A drone has a flat 2.4 GHz aerial on each side, held out from a metal leg so that the leg doesn't shade it. This part joins aerial and leg.

Datum: radius from the aircraft's axis, height above the ground.
- Leg: upright 2 mm plate with M2 holes at (61, 70) and (68, 70).
- Aerial: 49 x 17 x 1.6 mm, 2.5 g, from radius 88 to 137, centred at height 70. Its M2.5 holes are at radius 120 and 131.
- Above, a screw end comes down to height 80.5 at radius 84.
- It must not disturb the aerial.
- Propeller wash and 3 g landings.
- 200 a year, for left and right alike.

Metal behind the aerial would spoil its pattern, so the bracket is an insulator: 1.5 mm phenolic laminate. With 2.5 g to carry, strength isn't in question.

A plain strip joins the two. It runs from radius 56 to 137, ending level with the aerial, and is 18 mm high, so it backs the aerial's full 17 mm. Its top edge is then at height 79, which leaves 1.5 mm under the screw end.

Flat against the aerial, though, the strip would disturb it. An insulator still loads an aerial that lies flat on it: laminate, with a permittivity of about 5, lowers the tuning by a few per cent, and the whole 2.4 GHz band is only 3.4% wide. So the aerial stands 5 mm off the strip, where its near field is far weaker, on a nylon spacer at each of its two screws. These are M2.5 x 16, since aerial, spacer, strip and a 3.8 mm lock nut take 11.9 mm and the screw must stand two pitches, 0.9 mm, out of the nut.

Two screws at each end, once tight, stop leg, strip and aerial from turning on each other in the wash. While the leg's screws are loose, the play in their holes, 2.4 mm in leg and strip alike, lets the strip tilt by 6.5°. That would lift it 2.2 mm at radius 84, into the screw end, so it is held level while they are tightened. The holes are 2.4 mm for M2 and 2.9 mm for M2.5. Corners have a 1 mm radius. The strip is flat with plain holes, so the router cuts it in one pass and the same piece serves both sides.

The part in CadQuery (millimetres):

```python
"""Aerial bracket. x is the radius from the aircraft's axis, y the height above the ground; the thickness runs along z."""

import cadquery as cq

THIN = 1.5
M2_HOLE = 2.4
M25_HOLE = 2.9
BRACKET_HOLES = [(61, 70), (68, 70)]
BRACKET_IN, BRACKET_OUT, BRACKET_H, BRACKET_Z = 56, 137, 18, 70
PATCH_HOLES = [120, 131]  # a 5 mm nylon spacer at each holds the aerial off the strip

bracket = (
    cq.Workplane("XY")
    .center((BRACKET_IN + BRACKET_OUT) / 2, BRACKET_Z)
    .rect(BRACKET_OUT - BRACKET_IN, BRACKET_H)
    .extrude(THIN)
    .edges("|Z")
    .fillet(1)
)
bracket = bracket.cut(
    cq.Workplane("XY").pushPoints(BRACKET_HOLES).circle(M2_HOLE / 2).extrude(THIN)
)
bracket = bracket.cut(
    cq.Workplane("XY")
    .pushPoints([(r, BRACKET_Z) for r in PATCH_HOLES])
    .circle(M25_HOLE / 2)
    .extrude(THIN)
)

result = bracket
```
